This part joins three things on a quadcopter: four legs and a battery tray above, a gripper below. Ten a year.

All positions are (x, y) from the vehicle's axis. The legs' feet have M2.5 nuts at (34.5, -7), (-7, 34.5), (-34.5, 7) and (7, -34.5), with the screws coming from below. The tray takes 1.9 mm tapping screws from below at (-18.7, 18.7) and (18.7, -18.7).

The gripper has three pillars, 8 mm across, at (0, 28.9), (-25, -14.4) and (25, -14.4). M2.5 screws come up through them. Each pillar's top has a locating socket 4.5 mm wide and 2.8 mm deep.

The battery lies on top, on a 1 mm rubber mat that is glued to this part, so nothing may stand proud there. When the vehicle lands hard on its gripper, 16 N goes from the pillars to the legs. Keep it light.

All the joints lie in one plane, so a flat plate does the job. I cut it by laser from 1.5 mm 5052-H32, which is soft enough for self-clinching hardware.

The gripper's screws need threads, and 1.5 mm of aluminium gives too few. Three 4.2 mm holes therefore take pressed M2.5 standoffs. They finish flush under the battery, and below they reach 2.5 mm into the pillars' sockets to locate the gripper.

The pillars and tray screws fit on a ring between 45 and 70 mm in diameter. Opening the middle saves about 6 g. The leg screws lie at the ring's edge, so each gets an 11 mm round lobe, blended in with 1.5 mm radii.

In a hard landing each pillar pushes with about 5 N between two legs. The moment is about 75 N mm. Across a standoff hole the ring keeps 8.3 mm of width, and the stress is about 25 MPa.

The model, in build123d:

```python
"""Adapter plate."""

import math
from build123d import *

ARM_TURNS = (0, 90, 180, 270)
M2_CLEAR = 2.2
M25_CLEAR = 2.7
FRAME_T = 1.5
LEG_IN = 29.5
LEG_OUT = 39.5
LEG_SCREW_R = (LEG_IN + LEG_OUT) / 2
LEG_SCREW_Y = 7
LEG_SIDES = (-1, 1, -1, 1)  # each leg's foot points away from the battery
CLINCH_D = 4.2
ADAPTER_D, ADAPTER_T = 70, FRAME_T
ADAPTER_WINDOW, ADAPTER_LOBE_D = 45, 11
BATTERY_TURN = 45
CRADLE_SCREW_Y = 26.5
GRIP_TURN, STATIONS = 60, (0, 120, 240)
SERVO_R = 25
PILLAR_TURN = 30
PILLAR_R = SERVO_R / math.cos(math.radians(PILLAR_TURN))


def polar(radius, turn):
    return radius * math.cos(math.radians(turn)), radius * math.sin(math.radians(turn))


LEG_SCREWS = [Vector(LEG_SCREW_R, side * LEG_SCREW_Y).rotate(Axis.Z, turn) for side, turn in zip(LEG_SIDES, ARM_TURNS)]
STANDOFFS = [polar(PILLAR_R, GRIP_TURN + PILLAR_TURN + turn) for turn in STATIONS]

with BuildPart() as plate:
    with BuildSketch() as outline:
        Circle(ADAPTER_D / 2)
        with Locations(*LEG_SCREWS):
            Circle(ADAPTER_LOBE_D / 2)
        fillet([v for v in outline.vertices() if abs(math.hypot(v.X, v.Y) - ADAPTER_D / 2) < 0.01 and abs(v.Y) > 0.01], 1.5)
        with Locations(*LEG_SCREWS):
            Circle(M25_CLEAR / 2, mode=Mode.SUBTRACT)
        with Locations(*STANDOFFS):
            Circle(CLINCH_D / 2, mode=Mode.SUBTRACT)
        with PolarLocations(CRADLE_SCREW_Y, 2, BATTERY_TURN + 90):
            Circle(M2_CLEAR / 2, mode=Mode.SUBTRACT)
        Circle(ADAPTER_WINDOW / 2, mode=Mode.SUBTRACT)
    extrude(amount=ADAPTER_T)

result = plate.part
```
